The brush roller of a robot vacuum cleaner has a small gearbox. This part closes it, supports the gears' free ends and mounts the whole drive. Datum: output axis = z, pointing to the robot's right, motor's face at z 0, shafts in line along x, mm.

- Case: open rim at z −19, 1.8 thick, radius 13.8 round x 0 and x 42. Bosses Ø5.2 for 2.2 mm screws at (19.5, ±12) and (54.5, 0).
- Output gear: ends in a stub, Ø4, from z −17.8 to −20.8, turning at 715 rpm with up to 0.08 N m.
- Gear pins Ø2: at x 13.5, ending at z −19.8; at x 25.5, ending at z −17.2. Their gears end at z −17.5 and −13.5.
- Chassis: the line of shafts rises 30° toward the front. Two bosses for 2.9 mm screws have their tops 8 above the output axis, at z −26.5, 2 and 33 ahead of it.

Dusty surroundings; 60,000 a year.

The output stub turns directly in this cover, at 0.15 m/s on its 4 mm diameter. Nylon against an acetal gear bears that without a bush, so the cover is moulded in PA6. A raised pad gives the stub a 3.2 mm deep bore and leaves 0.2 mm of end play. If the bore ran right through the plate, dust could enter the bearing by the 0.075 mm gap round the stub. So it ends blind at z −21.2, under a cap of Ø7.6 that stands out to z −22.2. That leaves 1.1 mm to the nearer of the chassis' bosses, which are Ø6.4.

The plate is 2 mm thick. A 1.1 mm lip fits inside the case's wall with 0.06 mm of play and locates it. Two bosses of different height receive the pins and stop the gears from drifting.

The mounting foot is part of the plate. It is a 2.4 mm shelf, 41 mm long, turned by 30 degrees so that it lies level on the chassis' bosses. It stands straight out along z, and its screw slots are open at the end, so everything leaves the mould in one direction without side cores.

The model, in build123d:

```python
"""Roller gear cover."""

import math
from itertools import accumulate
from build123d import *

WALL = 2.4  # mounting foot
PLATE = 2  # lids, covers and gear cases
RIB_DRAFT = 0.6  # degrees, ribs and bosses
CLEAR = 3.2
SMALL_BOSS = 5.2
SMALL_CLEAR = 2.5
MODULE = 0.6
ROLLER_TRAIN = ((35, 10), (30, 10), (30, 25))  # 12.6 : 1
FACE = 3.5
PINION_FACE = 6
LEVEL = 4
END_PLAY = 0.2
CASE_ROOM = 1.5
CASE_WALL = 1.8
GEAR_PIN = 2
GEAR_PIN_L = 16
GEAR_BOSS = 4.4
HUB_D = 7.6
CASE_R = 13.8
ROLLER_CASE_SCREWS = [(19.5, 12), (19.5, -12), (54.5, 0)]
ROLLER_Y = 60
ROLLER_Z = 19
ROLLER_BOX_X, ROLLER_BOX_ANGLE, ROLLER_BOX_FEET, SHELF_Z = -73.5, 30, [(-100, 62), (-100, 93)], 27


def tan(angle):
    return math.tan(math.radians(angle))


def shafts(train):
    """Places of a gearbox's shafts along its line, from the output to the motor."""
    return [0, *accumulate(MODULE * (wheel + pinion) / 2 for wheel, pinion in train)]


def case_depth(train):
    return LEVEL * (len(train) - 1) + FACE + PINION_FACE + CASE_ROOM


def gear_seats(train):
    """Place and level of each cluster gear, from the motor on."""
    return [(x, -LEVEL * (k + 1)) for k, x in enumerate(shafts(train)[-2:0:-1])]


def pin_seats(train, length):
    """Place and upper end of each gear pin: the first starts 1.2 inside the case's outer face, the last ends 1.2 inside the cover's."""
    seats = gear_seats(train)
    step = (case_depth(train) + PLATE - 2.4 - length) / max(len(seats) - 1, 1)
    return [(x, -1.2 - k * step) for k, (x, _) in enumerate(seats)]


def rect(x0, x1, y0, y1, r=0, grow=0):
    with BuildSketch() as outline:
        with Locations(((x0 + x1) / 2, (y0 + y1) / 2)):
            Rectangle(abs(x1 - x0) + 2 * grow, abs(y1 - y0) + 2 * grow)
        if r:
            fillet(outline.vertices(), r + grow)
    return outline.sketch


def shape(points, rounds=None):
    """A polygon; rounds gives the radius at some of its corners, by their number."""
    with BuildSketch() as outline:
        with BuildLine():
            Polyline(*points, close=True)
        make_face()
        for k, r in (rounds or {}).items():
            fillet(outline.vertices().sort_by_distance((*points[k], 0))[0], r)
    return outline.sketch


def slot(x0, x1, r):
    with BuildSketch() as outline:
        with Locations(((x0 + x1) / 2, 0)):
            SlotCenterToCenter(x1 - x0, 2 * r)
    return outline.sketch


def pad(outline, z0, z1, draft=RIB_DRAFT):
    """The outline drawn from z0 to z1; it narrows on the way."""
    with BuildPart() as feature:
        extrude([f if f.normal_at().Z > 0 else -f for f in outline.faces()], abs(z1 - z0), dir=(0, 0, 1), taper=draft)
    return (feature.part if z1 > z0 else feature.part.mirror(Plane.XY)).moved(Pos(0, 0, z0))


def block(x0, x1, y0, y1, z0, z1, r=0, draft=RIB_DRAFT, grow=0):
    return pad(rect(x0, x1, y0, y1, r, grow), z0, z1, draft)


def post(x, y, d, z0, z1, draft=RIB_DRAFT):
    """A round boss or cored hole, d across at z0."""
    return Solid.make_cone(d / 2, d / 2 - abs(z1 - z0) * tan(draft), abs(z1 - z0), Plane((x, y, z0), z_dir=(0, 0, z1 - z0)))


def bore(x, y, d, z0, z1):
    return Solid.make_cylinder(d / 2, abs(z1 - z0), Plane((x, y, min(z0, z1))))


def gear_cover(train, r, screws, pins):
    """The plate that shuts a gear case, in the case's frame."""
    length, depth = shafts(train)[-1], case_depth(train)
    with BuildPart() as cover:
        with BuildSketch(Plane.XY.offset(-depth)):
            add(slot(0, length, r))
            with Locations(*screws):
                Circle(SMALL_BOSS / 2 + 0.05)
        extrude(amount=-PLATE)
        with BuildSketch(Plane.XY.offset(-depth)):  # lip that locates it
            add(slot(0, length, r - CASE_WALL - 0.06))
            add(slot(0, length, r - CASE_WALL - 1.06), mode=Mode.SUBTRACT)
            with Locations(*screws):
                Rectangle(SMALL_BOSS + 1, SMALL_BOSS + 1, mode=Mode.SUBTRACT)
        extrude(amount=1.1)
        add([post(x, 0, GEAR_BOSS + 0.1, -depth, z - FACE - PINION_FACE - END_PLAY) for x, z in gear_seats(train)])
        holes = [post(x, 0, GEAR_PIN + 0.18, top - FACE - PINION_FACE, z - pins - END_PLAY) for (x, z), (_, top) in zip(pin_seats(train, pins), gear_seats(train))]
        add(holes + [bore(x, y, SMALL_CLEAR, -depth, -depth - PLATE) for x, y in screws], mode=Mode.SUBTRACT)
    return cover.part


def foot(x0, x1, z0, z1, notches):
    """A shelf that stands out along z from z0 to z1, lies on y = 0 and has open slots at the (x, z) of its screws."""
    with BuildPart() as shelf:
        add(block(x0, x1, 0, WALL, z0, z1))
        for x, z in notches:
            way = math.copysign(1, z1 - z0)
            with BuildSketch(Plane.XZ.offset(1)):
                add(shape([(x - CLEAR / 2, z - way * CLEAR / 2), (x + CLEAR / 2, z - way * CLEAR / 2), (x + CLEAR / 2 + 0.1, z1 + way), (x - CLEAR / 2 - 0.1, z1 + way)], {0: 1.5, 1: 1.5}))
            extrude(amount=-WALL - 2, mode=Mode.SUBTRACT)
    return shelf.part


depth, (x, y0), (_, y1) = case_depth(ROLLER_TRAIN), *ROLLER_BOX_FEET
shelf = foot(y0 - ROLLER_Y - 5, y1 - ROLLER_Y + 5, -depth - PLATE, x - ROLLER_BOX_X - 4.5, [(y - ROLLER_Y, x - ROLLER_BOX_X) for y in (y0, y1)])
with BuildPart() as cover:
    add(gear_cover(ROLLER_TRAIN, CASE_R, ROLLER_CASE_SCREWS, GEAR_PIN_L))
    add([shelf.moved(Rot(0, 0, -ROLLER_BOX_ANGLE) * Pos(0, SHELF_Z - ROLLER_Z)), bore(0, 0, HUB_D, -depth, 1 - depth)])
    add(post(0, 0, HUB_D, -depth - PLATE, -depth - PLATE - 1.2))  # cap that keeps dust out of the stub's bore
    add(bore(0, 0, 4.15, 1 - depth, -depth - PLATE - 0.2), mode=Mode.SUBTRACT)  # blind; the stub doesn't reach its end

result = cover.part
```
